On the rear of a robot's tower, just above its load deck, a block holds two charging pads and a sensor that detects the load. The datum is the tower's rear skin, with heights over the floor. The copper pads are 60 x 22 x 4 mm, centred 37 mm either side of the middle at 183 mm; they carry 10 A at up to 58.8 V and must stand proud for the charger. The sensor is 26 mm across and 7 mm thick, on an M8 stem at 152 mm. The steel frame's face is 1.5 mm ahead of the skin, with an opening 132 mm wide from 140 to 195 mm. The cover above starts at 205 mm. Beside the block, the skin's two corner covers stand 162 mm apart and reach up to 165 mm. A 2.2 x 6.5 mm tapping screw goes into each end of the block at 145 mm. The raised deck reaches 135 mm, and a parked load stops 10 mm behind the skin. It is an indoor machine, and 150 are built each year.

The block must insulate, fill odd gaps in the skin and hold parts at several depths. At 150 a year I sinter it in PA12, which needs no mould for its steps and pockets, then smooth and paint it.

The lower step is 160 mm wide, from 137 to 167 mm high, and stands out 9 mm: enough to sink the 7 mm sensor in a pocket, yet 1 mm short of a parked load and 2 mm above the raised deck. The upper part stands out 5 mm. Its pad pockets are 1 mm deep, so the copper is located and still projects 3 mm. The lower step stands 1 mm further out than the copper, so a charger with a flat face must keep its lower edge above 167 mm. The pads lie 14 mm apart.

Behind them, a pad of nylon 128 mm wide and 6 mm deep goes through the frame's opening and keeps the terminals off the steel. A 1.5 mm skirt fills the level between frame and skin, and the top overlaps the cover's edge up to 238 mm. Four M4 screws sit in 8.5 mm counterbores.

CAD program (build123d, mm):

```python
"""Contact block."""

import math
from build123d import *

BACK = (0, 1, 0)
SIDES = (1, -1)  # left, right
CLEAR = {3: 3.4, 4: 4.5, 5: 5.5, 6: 6.6, 8: 9}  # ISO 273
COVER_T = 1.5
PANEL_LOW = 205
BLOCK_HALF, BLOCK_LOW, BLOCK_STEP, BLOCK_TOP, BLOCK_OUT = 80, 137, 167, 238, 9
CONTACT_X, CONTACT_Z, CONTACT_W, CONTACT_H, CONTACT_T, CONTACT_PITCH = 37, 183, 60, 22, 4, 34
SENSOR_Z, SENSOR_D = 152, 26


def facing(point, normal, across=None):
    """A place whose z points along the normal."""
    return Location(Plane(point, x_dir=across, z_dir=normal) if across else Plane(point, z_dir=normal))


def on_side(side, x, y, z, tilt=0):
    """A place on a side face that looks outward, its x to the rear and tilted up by so many degrees."""
    return facing((side * x, y, z), (side, 0, 0), (0, math.cos(math.radians(tilt)), math.sin(math.radians(tilt))))


CONTACTS = [facing((s * CONTACT_X, 4, CONTACT_Z), BACK, (s, 0, 0)) for s in SIDES]
END_SCREWS = [on_side(s, BLOCK_HALF, BLOCK_OUT / 2, BLOCK_LOW + 8) for s in SIDES]
BLOCK_SCREWS = [facing((s * x, 2.5, z), BACK) for x, z in ((73, 158), (60, 226)) for s in SIDES]
CONTACT_SCREWS, TERMINAL_SCREWS = ([p * Pos(k * CONTACT_PITCH / 2, 0, CONTACT_T) for p in CONTACTS] for k in SIDES)
CUT = Mode.SUBTRACT


def outline(plane, corners):
    """A sketch through corners (u, v), rounded where a corner is (u, v, radius)."""
    with BuildSketch(plane) as sketch:
        Polygon(*[c[:2] for c in corners], align=None)
        for u, v, r in (c for c in corners if len(c) == 3):
            fillet(sketch.vertices().sort_by_distance((u, v, 0))[0], r)
    return sketch.sketch


def both(corners):
    """The corners of a half outline, and their mirror images across u = 0."""
    return [*corners, *[(-c[0], *c[1:]) for c in reversed(corners)]]


def prism(plane, start, end, corners, mode=Mode.ADD):
    extrude(outline(plane.offset(start), corners), end - start, dir=plane.z_dir, mode=mode)


def oblong(place, w, h, r, depth, mode=Mode.ADD, taper=0):
    """A rounded rectangle, or a slot where r is half its height, from the place along its z."""
    with BuildSketch(Plane(place)) as sketch:
        if 2 * r >= h:
            SlotOverall(w, h)
        else:
            RectangleRounded(w, h, r)
    extrude(sketch.sketch, depth, mode=mode, taper=taper)


def block(x, y, z, mode=Mode.ADD):
    with Locations((min(x), min(y), min(z))):
        Box(*(abs(b - a) for a, b in (x, y, z)), align=Align.MIN, mode=mode)


def rod(places, d, start, end, mode=Mode.ADD):
    with Locations(*[p * Pos(0, 0, (start + end) / 2) for p in places]):
        Cylinder(d / 2, abs(end - start), mode=mode)


def holes(places, d, depth, above=0):
    rod(places, d, -depth, above, CUT)


ZX = Plane.XZ

with BuildPart() as body:
    prism(ZX, 0, COVER_T, both([(BLOCK_HALF, 112), (BLOCK_HALF, BLOCK_STEP), (73, BLOCK_STEP), (73, PANEL_LOW - 1)]))
    prism(ZX, -5, 0, both([(73, BLOCK_STEP - 5), (73, BLOCK_TOP, 3)]))
    prism(ZX, -BLOCK_OUT, 0, both([(BLOCK_HALF, BLOCK_LOW, 2), (BLOCK_HALF, BLOCK_STEP, 2)]))
    block((-64, 64), (-6, 0), (CONTACT_Z - 10, CONTACT_Z + 10))  # insulates the terminals from the frame
    for p in CONTACTS:
        oblong(p, CONTACT_W + 0.6, CONTACT_H + 0.6, 2, 5, CUT)
    holes(CONTACT_SCREWS + TERMINAL_SCREWS, CLEAR[4], 20)
    holes(BLOCK_SCREWS, CLEAR[4], 6)
    holes(BLOCK_SCREWS, 8.5, 0, 10)
    holes(END_SCREWS, 1.7, 8)
    sensor = facing((0, 2, SENSOR_Z), BACK)
    holes([sensor], SENSOR_D + 0.6, 0, 10)
    holes([sensor], 8.6, 10)

result = body.part
```
